- Rotating half of a small dry brake that stops the basket of a honey extractor.
- It sits on the end of an upright shaft. Datum: the shaft's 10 mm shoulder. Above it stands a 6.9 mm square, 3 mm high, which must turn the part.
- A plastic shoe presses down from above. Its outside is a cone at 17 degrees to the axis, 25.2 mm across at the lower end. That end comes down to 4.5 mm above the datum when new and to 3 mm when worn out. The shoe's flange then lies 9 mm above the datum.
- Room: side walls 16.6 mm from the axis. A round shield of 29.3 mm radius runs past on one side; its horizontal axis lies 38.4 mm to the side and 13 mm below the datum.
- 100 N press, 1.1 Nm, up to 300 rpm, about 300 J a stop.
- Dry, but damp air. 1,500 a year.

A stop from 300 rpm turns about 300 J into heat, and the plastic shoe carries little of it away. So this half is metal: stainless 304, which also keeps a clean face in damp air. The part weighs about 17 g, and even if it took all the heat it would warm by only some 35 K.

The inside is a cone that matches the shoe, 28 mm wide at the mouth and 6 mm deep. Its floor is 3 mm thick, as high as the shaft's square, so a worn shoe meets a flat floor. The total height of 9 mm lets the shoe's flange come right down as well.

Outside, the rim is 31 mm across, about 1 mm clear of the side walls. A plain cylinder of that size would run into the shield, so the lower 6.5 mm narrows to 22.6 mm.

It is turned from bar and then broached with a 7 mm square. It needs no fastening, since braking presses it onto its shoulder.

The part in OpenSCAD (millimetres):

```openscad
// Brake drum.

$fn = 96;

SQUARE = 7;
CONE_L = 9;
CONE_HUB = 3;
CONE_D = 28;
CONE_ANGLE = 17;
// the drum's foot is bevelled to clear the shield
CONE_OUTSIDE = 31;
CONE_FOOT_D = 22.6;
CONE_FOOT_L = 6.5;

hub_r = CONE_D / 2 - (CONE_L - CONE_HUB) * tan(CONE_ANGLE);

difference() {
    rotate_extrude()
        polygon([
            [0, 0],
            [CONE_FOOT_D / 2, 0],
            [CONE_OUTSIDE / 2, CONE_FOOT_L],
            [CONE_OUTSIDE / 2, CONE_L],
            [CONE_D / 2, CONE_L],
            [hub_r, CONE_HUB],
            [0, CONE_HUB],
        ]);
    cube([SQUARE, SQUARE, 2 * CONE_L], center = true);
}
```
